In a dial pressure gauge, the tip of a curved tube moves 4.9 mm at full pressure and pulls a toothed sector round. This part joins the two.

- Pins, seen from the front with the pointer axis as datum, at zero pressure: tube tip at (39.2, 5.1) mm, sector at (34.0, −20.4) mm
- Each pin is a shoulder 3.4 mm in diameter and 1.0 mm long, between a flat face and a 5 mm head. Both shoulders lie in one plane
- The part turns freely on both pins; a hairspring in the movement keeps the play to one side
- The sector swings 22.3° on a 12.6 mm arm
- Linearity is set after assembly, by changing the pin distance slightly with pliers
- Pull: about 2 N at overpressure, estimated
- Dry inside the case, −40 to +60 °C, no lubrication
- 20,000 a year

The two pins lie 26.0 mm apart, and that distance must stay adjustable. A straight strip could not be lengthened with pliers, so the link is bowed 5 mm to one side. Spreading the bow lengthens it and closing it shortens it.

It is blanked from 0.8 mm brass strip, which bends without cracking and runs dry on the pins. On the 1.0 mm shoulders this thickness leaves 0.2 mm of end play. The arm is 2.5 mm wide. At mid-bow the pull bends it with 2 N × 5 mm / 0.83 mm³ = 12 MPa, so it keeps the length it was set to.

Both eyes are 6.5 mm across, with holes reamed to 3.5 mm. That gives 0.1 mm of play on the pins, which the hairspring holds to one side. The 5 mm heads overlap the holes by 0.75 mm all round, so the link cannot slip off.

The part in FreeCAD (millimetres):

```python
"""Link, drawn in its own axes, not from the pointer axis.

The origin lies midway between the eye centres, on the back face;
x points to the tube tip's pin and z to the front.
"""

import math

import FreeCAD as App
import Part
from FreeCAD import Vector


def polar(radius, angle):
    a = math.radians(angle)
    return Vector(radius * math.cos(a), radius * math.sin(a), 0)


SQUARE = 22
SLOT_DEPTH = 6
TUBE_R, TUBE_ARC, TUBE_LEAD = 48, 250, 5
TUBE_CENTRE = Vector(SLOT_DEPTH - SQUARE / 2 - TUBE_LEAD, 0, 0)
TIP_HEADING = 180 - TUBE_ARC
TUBE_END = TUBE_CENTRE + polar(TUBE_R, TIP_HEADING + 90) + polar(TUBE_LEAD, TIP_HEADING)
TIP_REACH = 7
TIP_PIN = TUBE_END + polar(TIP_REACH, TIP_HEADING)
MODULE = 0.3
PINION_TEETH = 14
SECTOR_TEETH = 168
TRAIN_ANGLE = -35
ARBOR_AT = polar(MODULE * (PINION_TEETH + SECTOR_TEETH) / 2, TRAIN_ANGLE)
TAIL_ANGLE = -22
SPAN_ARM = 12.6
SPAN_PIN = ARBOR_AT + polar(SPAN_ARM, TAIL_ANGLE)
LINK_L = (TIP_PIN - SPAN_PIN).Length
STRIP, LINK_W, LINK_BOW, LINK_EYE_D, LINK_HOLE = 0.8, 2.5, 5, 6.5, 3.5
LINK_FILLET = 2

# the bow's arc runs through both eye centres and dips by LINK_BOW
bow_r = ((LINK_L / 2) ** 2 + LINK_BOW ** 2) / (2 * LINK_BOW)
bow_centre = Vector(0, bow_r - LINK_BOW, 0)
eye = Vector(LINK_L / 2, 0, 0)
eye_r = LINK_EYE_D / 2
eye_angle = math.degrees(math.asin(LINK_L / 2 / bow_r))


def neck(side):
    """Fillet between strip and right eye: its strip end, middle and eye end.

    side is -1 for the upper edge of the strip, 1 for the lower.
    """
    edge_r = bow_r + side * LINK_W / 2
    centre_r = edge_r + side * LINK_FILLET
    reach = eye_r + LINK_FILLET
    turn = math.degrees(math.acos(
        (bow_r ** 2 + centre_r ** 2 - reach ** 2) / (2 * bow_r * centre_r)))
    heading = eye_angle - turn - 90
    centre = bow_centre + polar(centre_r, heading)
    on_strip = bow_centre + polar(edge_r, heading)
    on_eye = eye + (centre - eye) * (eye_r / reach)
    towards = (on_strip - centre) + (on_eye - centre)
    middle = centre + towards * (LINK_FILLET / towards.Length)
    return on_strip, middle, on_eye


def flip(p):
    return Vector(-p.x, p.y, p.z)


upper = neck(-1)
lower = neck(1)
eye_tip = eye + polar(eye_r, eye_angle)

# counterclockwise from the left end of the strip's lower edge
right = [lower, (lower[2], eye_tip, upper[2]), upper[::-1]]
left = [[flip(p) for p in reversed(arc)] for arc in reversed(right)]
bottom = (flip(lower[0]), Vector(0, -LINK_BOW - LINK_W / 2, 0), lower[0])
top = (upper[0], Vector(0, -LINK_BOW + LINK_W / 2, 0), flip(upper[0]))
arcs = [bottom] + right + [top] + left

outline = Part.Face(Part.Wire([Part.Arc(*arc).toShape() for arc in arcs]))
link = outline.extrude(Vector(0, 0, STRIP))
for x in (-LINK_L / 2, LINK_L / 2):
    link = link.cut(Part.makeCylinder(LINK_HOLE / 2, STRIP + 2, Vector(x, 0, -1)))

result = link
Part.show(result)
```
